One end of a subsea electronics tube has no connectors and must simply be shut, against 10 MPa of sea outside and air at ordinary pressure inside. The tube's end is 200 mm across and bored to a 172 mm seat, 25 mm deep and opening to 174 mm at the mouth, with four M6 threads on a 186 mm circle; its contents stay at least 70 mm away from the end face. Six closures a year are wanted, and they must come off for service.

The sea pushes the cap on with 10 × π × 100² = 314 kN, so the screws only hold it until the vehicle dives. What matters is bending and the seat.

I turn it in 6061-T6 as one solid piece: a 200 mm flange 20 mm thick and a plug 22 mm long. Together they make a plate 42 mm thick. Supported at about 93 mm radius, it sees 1.24 × 10 × (93 / 42)² = 61 MPa. The flange bears on the tube's end with about 42 MPa.

The plug has 0.06 mm of play all round, so the O-ring can't be squeezed out through the gap. Its groove, halfway along the plug, squeezes a 4 mm ring by a fifth.

Four 6.6 mm holes take the screws. The edges have 1 mm chamfers, and the cap is hard-anodised.

With the four plain holes alone nothing would draw the cap off for service, as its flange is flush with the tube and the O-ring grips the seat. So two M6 threads go through the flange, opposite each other on the 186 mm circle and midway between screw holes. Once the vent at the tube's other end is open and the four screws are out, two M6 hexagon screws 40 mm long, threaded up to the head (ISO 4017), jack the cap at least 15 mm off the tube's end, and the ring is free of the seat after about 10 mm.

The model, in FreeCAD:

```python
"""Pod blank cap."""

import math
import FreeCAD as App
import Part
from FreeCAD import Vector

Z = Vector(0, 0, 1)
CLEAR = {3: 3.4, 4: 4.5, 5: 5.5, 6: 6.6, 8: 9, 10: 11, 12: 13.5, 16: 17.5, 20: 22}
LEAD_IN = 1
LARGE_CORD = 4
POD_D = 200
POD_SEAT = 172
POD_CAP = 20
POD_SPIGOT = 22
POD_PCD = 186


def polar(radius, angle, z=0):
    return Vector(radius * math.cos(math.radians(angle)), radius * math.sin(math.radians(angle)), z)


def bolt_circle(d, count, z=0, first=45):
    return [polar(d / 2, first + 360 * k / count, z) for k in range(count)]


def through_hole(at, d, depth):
    """A cutter that starts 1 mm outside the face; threads are plain at the major diameter."""
    return Part.makeCylinder(d / 2, depth + 1, at - Z, Z)


def groove(root, width, z, outer):
    base = Vector(0, 0, z - width / 2)
    return Part.makeCylinder(outer / 2, width, base).cut(Part.makeCylinder(root / 2, width, base))


def gland(bore, cord, z):
    """The groove in a spigot for an O-ring that is squeezed by a fifth in that bore."""
    return groove(bore - 1.6 * cord, 1.2 * cord, z, bore + 2)


def end_cap(d, bore, flange, spigot, holes, play):
    """A flange below z = 0 and a spigot above it."""
    r = bore / 2 - play
    cap = Part.makeCone(d / 2 - LEAD_IN, d / 2, LEAD_IN, Vector(0, 0, -flange))
    cap = cap.multiFuse([
        Part.makeCylinder(d / 2, flange - LEAD_IN, Vector(0, 0, LEAD_IN - flange)),
        Part.makeCylinder(r, spigot - LEAD_IN),
        Part.makeCone(r, r - LEAD_IN, LEAD_IN, Vector(0, 0, spigot - LEAD_IN)),
    ]).removeSplitter()
    cap = cap.cut(gland(bore, LARGE_CORD, spigot / 2))
    for hole in holes:
        cap = cap.cut(hole)
    return cap.removeSplitter()


POD_CAP_HOLES = [through_hole(p, CLEAR[6], POD_CAP + 1) for p in bolt_circle(POD_PCD, 4, -POD_CAP)]
POD_JACK_HOLES = [through_hole(p, 6, POD_CAP + 1) for p in bolt_circle(POD_PCD, 2, -POD_CAP, 0)]  # screws in these push on the tube's end and draw the cap off

result = end_cap(POD_D, POD_SEAT, POD_CAP, POD_SPIGOT, POD_CAP_HOLES + POD_JACK_HOLES, 0.06)
Part.show(result)
```
